This beam crosses an aircraft's body and carries a rotor arm at each end. Front and rear beams are alike; 40 a year.

Datum: the beam's middle, x along it, y away from the cockpit, z up.
- Arms start at x = ±285, swept 30° toward +y and rising 3°. Each lifts 1500 N, 940 mm out. Their end plates have spigots 77 × 69.4 mm, 3 deep.
- Two welded longerons, 30 wide and 80 deep, meet the face y = −40 at x = ±265.
- Motor leads, 18 mm thick, rise from below at x = ±52 and ±156 through grommets for 32 mm holes. Two turn into each arm, and must be guided round by hand.
- Lamp leads enter at y = −40, x = ±232, z = 14, through 8 mm holes.
- M6 rivet nuts of 9 mm: on both y faces at x = ±100, z = −20; on top at x = ±213 and ±257, y = −20.

Each arm bends the beam with 1500 N × 0.833 m = 1.25 kN m, and its sweep twists the beam's end with 1500 × 0.47 = 0.7 kN m. A closed box takes both and leaves a duct for the leads. I use 80 × 80 × 5 mm section in 6061-T6, which matches the longerons' depth and welds to them.

At a 32 mm lead hole the bending stress is 48 MPa. Outside the longerons the twist adds 705,000 / (2 × 75² × 5) = 13 MPa of shear. The alloy keeps about 110 MPa beside a weld.

Both ends are sawn at a compound angle, 30° for the sweep and about 3.5° for the rise, so that the end plates sit square to the arms. The outer wall has a 30 × 34 mm window at x = ±222, with round corners, where fingers can feed the leads round the bend. Every beam gets all the holes, so one piece serves front and rear.

The part in build123d (millimetres):

```python
"""Cross beam."""

import math
from build123d import *

SIDES = (-1, 1)  # left, right
Y = Vector(0, 1, 0)
Z = Vector(0, 0, 1)
RIVET_NUT_D = 9
ARCH_Y = (-410, 430)
SADDLE_BOLTS = 68
BEAM_Y, BEAM_Z, BEAM_HALF, BEAM, BEAM_WALL = 730, 726, 285, 80, 5
BEAM_IN = BEAM_Y - BEAM / 2
BEAM_UNDER = BEAM_Z - BEAM / 2
BEAM_WINDOW, BEAM_WINDOW_X = (30, 34), 222
BEAM_NUT_X, BEAM_NUT_Z = 100, -20
LEAD_HOLE, LAMP_LEAD_HOLE, LAMP_LEAD_X = 32, 8, 232
LONGERON_X, LONGERON_WALL = 265, 4
TUBE, TUBE_WALL = 30, 2.5  # square tube of rails, posts and ties
RAIL_X, RAIL_Z = 215, 350
RAIL_TOP = RAIL_Z + TUBE / 2
POST_Y = (-675, -340, 80, 500)
POST_LEAN = math.degrees(math.atan2(LONGERON_X - RAIL_X, BEAM_UNDER - RAIL_TOP))
BRACE, BRACE_WALL, BRACE_GAP = 20, 2, 3  # diagonals in the plane of the posts
FLOOR_Z = 600
FLOOR_BOLT_X = (130, 190)
CRUSH_HOLE = 12.1
ROLL_Y = -530
ROLL_KNEE_Z, ROLL_TOP = 960, (122, 1385)
FOOT_BOLTS = 84
STRUT_Z = 1050
STRUT_Y = -710
STRUT_SCREWS = 44
ARM_SWEEP = 30
ARM_RISE = 3
LAMP_HOLE_Z = 14
CONTROL_Y = 156
SWITCH_Y = 266
CONSOLE_BOLT_Y = (CONTROL_Y, SWITCH_Y)
ESC_X = (-156, -52, 52, 156)


def cos(degrees):
    return math.cos(math.radians(degrees))


def tan(degrees):
    return math.tan(math.radians(degrees))


def facing(point, way):
    """A place at the point whose z points that way."""
    return Plane(point, z_dir=way).location


def drilled(places, diameter, depth):
    """Holes of this depth, each running down its place's z."""
    return [place * Solid.make_cylinder(diameter / 2, depth, Plane.XY.offset(-depth)) for place in places]


def square_tube(width, height, wall, start, end):
    """Box section along x."""
    with BuildPart(mode=Mode.PRIVATE) as piece:
        with BuildSketch(Plane.YZ.offset(start)):
            Rectangle(width, height)
            Rectangle(width - 2 * wall, height - 2 * wall, mode=Mode.SUBTRACT)
        extrude(amount=end - start)
    return piece.part


SADDLE_HOLES = [(side * RAIL_X, y + end * SADDLE_BOLTS / 2) for y in ARCH_Y for side in SIDES for end in SIDES]


def roll_bar_x(z):
    return LONGERON_X + (ROLL_TOP[0] - LONGERON_X) * (z - ROLL_KNEE_Z) / (ROLL_TOP[1] - ROLL_KNEE_Z)


STRUT_X = roll_bar_x(STRUT_Z)
STRUT_HOLES = [(side * STRUT_X + end * STRUT_SCREWS / 2, STRUT_Y) for side in SIDES for end in SIDES]
BEAM_HOLES = [([facing((x, 0, -BEAM / 2), -Z) for x in ESC_X], LEAD_HOLE, BEAM_WALL),
    ([facing((side * BEAM_NUT_X, BEAM / 2, BEAM_NUT_Z), Y) for side in SIDES], RIVET_NUT_D, BEAM),
    ([facing((side * LAMP_LEAD_X, -BEAM / 2, LAMP_HOLE_Z), -Y) for side in SIDES], LAMP_LEAD_HOLE, BEAM_WALL),
    ([Pos(x, -y - BEAM_Y, BEAM / 2) for x, y in STRUT_HOLES], RIVET_NUT_D, BEAM_WALL)]
LONGERON_BOLT_Y = [*(ROLL_Y + end * FOOT_BOLTS / 2 for end in SIDES), *CONSOLE_BOLT_Y]
LONGERON_HOLES = [([Pos(y, 0, BEAM / 2) for y in LONGERON_BOLT_Y], CRUSH_HOLE, BEAM)]
RAIL_HOLES = [([Pos(y, 0, TUBE / 2) for x, y in SADDLE_HOLES if x > 0], CRUSH_HOLE, TUBE)]
TIE_HOLES = [([Pos(side * x, 0, TUBE / 2) for side in SIDES for x in FLOOR_BOLT_X], RIVET_NUT_D, TUBE_WALL)]
RAIL_ENDS = (POST_Y[0] - TUBE / 2, POST_Y[-1] + TUBE / 2)
POST_L, HANGER_L = ((BEAM_UNDER - z) / cos(POST_LEAN) for z in (RAIL_TOP, FLOOR_Z - TUBE))
LOWER_TIE_HALF = RAIL_X - TUBE / 2
UPPER_TIE_HALF = RAIL_X + (FLOOR_Z - TUBE / 2 - RAIL_TOP) * tan(POST_LEAN) - TUBE / 2 / cos(POST_LEAN)


def sawn(width, height, wall, start, end, cuts=((0, 0), (0, 0)), holes=()):
    """A length of box section. Each cut moves along x by tan(mitre) y + tan(bevel) z."""
    with BuildPart() as tube:
        add(square_tube(width, height, wall, start - height, end + height))
        for x, (mitre_angle, bevel), keep in zip((start, end), cuts, (Keep.TOP, Keep.BOTTOM)):
            split(bisect_by=Plane((x, 0, 0), z_dir=(1, -tan(mitre_angle), -tan(bevel))), keep=keep)
        for places, diameter, depth in holes:
            add(drilled(places, diameter, depth), mode=Mode.SUBTRACT)
    return tube.part


def brace(bay):
    """A diagonal from rail to longeron between two posts this far apart; its oblique ends stop just short of both."""
    clear = bay - TUBE - 2 * BRACE_GAP
    slope = math.degrees(math.atan2(clear, POST_L) - math.asin(BRACE / math.hypot(clear, POST_L)))
    cut = (slope, -math.degrees(math.atan(tan(POST_LEAN) / cos(slope))))
    return BRACE, BRACE, BRACE_WALL, 0, POST_L / cos(slope), (cut, cut), []


BEAM_BEVEL = math.degrees(math.atan(tan(ARM_RISE) / cos(ARM_SWEEP)))
FRAME_TUBES = {
    "Cross beam": (BEAM, BEAM, BEAM_WALL, -BEAM_HALF, BEAM_HALF, ((ARM_SWEEP, BEAM_BEVEL), (-ARM_SWEEP, -BEAM_BEVEL)), BEAM_HOLES),
    "Longeron": (TUBE, BEAM, LONGERON_WALL, -BEAM_IN, BEAM_IN, ((0, 0), (0, 0)), LONGERON_HOLES),
    "Rail": (TUBE, TUBE, TUBE_WALL, *RAIL_ENDS, ((0, 0), (0, 0)), RAIL_HOLES),
    "Post": (TUBE, TUBE, TUBE_WALL, 0, POST_L, ((0, -POST_LEAN), (0, -POST_LEAN)), []),
    "Hanger": (TUBE, TUBE, TUBE_WALL, 0, HANGER_L, ((0, -POST_LEAN), (0, -POST_LEAN)), []),
    "Rear brace": brace(POST_Y[1] - POST_Y[0]),
    "Brace": brace(POST_Y[2] - POST_Y[1]),
    "Lower tie": (TUBE, TUBE, TUBE_WALL, -LOWER_TIE_HALF, LOWER_TIE_HALF, ((0, 0), (0, 0)), []),
    "Upper tie": (TUBE, TUBE, TUBE_WALL, -UPPER_TIE_HALF, UPPER_TIE_HALF, ((0, -POST_LEAN), (0, POST_LEAN)), TIE_HOLES)}


def beam_windows():
    """Windows in the beam's outer wall, through which the cables are fed round into the arms."""
    with BuildSketch(mode=Mode.PRIVATE) as windows:
        with GridLocations(2 * BEAM_WINDOW_X, 0, 2, 1):
            RectangleRounded(*BEAM_WINDOW, 5.5)
    return windows.sketch


with BuildPart() as beam:
    add(sawn(*FRAME_TUBES["Cross beam"]))
    with BuildSketch(Plane.XZ.offset(-BEAM / 2)):
        add(beam_windows())
    extrude(amount=BEAM_WALL, mode=Mode.SUBTRACT)

result = beam.part
```
